Inside a robot's elbow a wiring loom passes through a reducer whose hollow input shaft spins at up to 3,000 rpm. The loom needs a lining that doesn't spin. Heights are from the reducer's output face; minus is toward the motor side.

- The lining is held in the link on the output: a web 7 mm thick with a 44 mm H8 hole, widened to 47.4 mm over the first 2 mm from the output face.
- The shaft and its pulley have a 29 mm bore. The pulley's screw heads end at -88.4 mm.
- The loom twists by ±155° inside and slides a little at both ends.
- A plug 20 mm across its corners must pass.
- No screws: the web has no room for them.
- Greased cores, no other load. 100 a year.

The wires rub on this part all its life, so I turn it from acetal, which is slippery and doesn't cut insulation.

The bore is 24 mm, 4 mm more than the plug. Outside, the tube measures 27.4 mm, which leaves 0.8 mm all round to the spinning shaft and a wall of 1.7 mm. It runs to -90 mm, 1.6 mm past the screw heads, so no core inside it can touch them. Beyond the mouth nothing covers the heads, and there the loom's ties have to keep the cores clear.

At the other end a 44.15 mm head is pressed into the 44 mm hole. A 47 mm collar stops it in the widened mouth, 0.3 mm short of the output face so that it never keeps the link off its seat. Since the output holds the link there, the collar can't work its way out on that side either.

Both mouths are rounded, by 4 mm in the head, where there is material for it, and by 0.8 mm at the thin end.

CAD program (CadQuery, mm):

```python
"""Cable tube 25."""

import cadquery as cq

LEAD_IN = 0.5
FACE, TAIL, BORE, HUB_SCREW = 21, -33.5, 29, 3
TUBE_COLLAR = (3, 2)  # a cable tube's collar: this much wider than the web's hole, and this deep in the link
TUBE_BORE, TUBE_BELL = 24, 4
TUBE_PRESS = 0.15
WEB_THICK, WEB_HOLE = 7, 44
BELT_FACE = 12
PULLEY_RECESS = 3
NECK = 21


def cable_tube():
    """The acetal liner that keeps the harness off a spinning hollow shaft; the output's face is z = 0."""
    grip = NECK + BELT_FACE - PULLEY_RECESS
    r, head, low = BORE / 2 - 0.8, (WEB_HOLE + TUBE_PRESS) / 2, TAIL - grip - HUB_SCREW - 2.5 - FACE
    collar, inner, top = (WEB_HOLE + TUBE_COLLAR[0]) / 2, TUBE_BORE / 2, WEB_THICK - 0.2
    nose = 0.48 * (r - inner)  # both mouths are rounded
    return (
        cq.Workplane("XZ")
        .polyline([
            (r, low), (r, 0.3), (collar, 0.3), (collar, TUBE_COLLAR[1]), (head, TUBE_COLLAR[1]),
            (head, top - LEAD_IN), (head - 0.3, top), (inner, top), (inner, low),
        ])
        .close()
        .revolve(360, (0, 0, 0), (0, 1, 0))
        .faces("<Z").edges().fillet(nose)
        .faces(">Z").edges(cq.selectors.RadiusNthSelector(0)).fillet(TUBE_BELL)
    )


result = cable_tube()
```
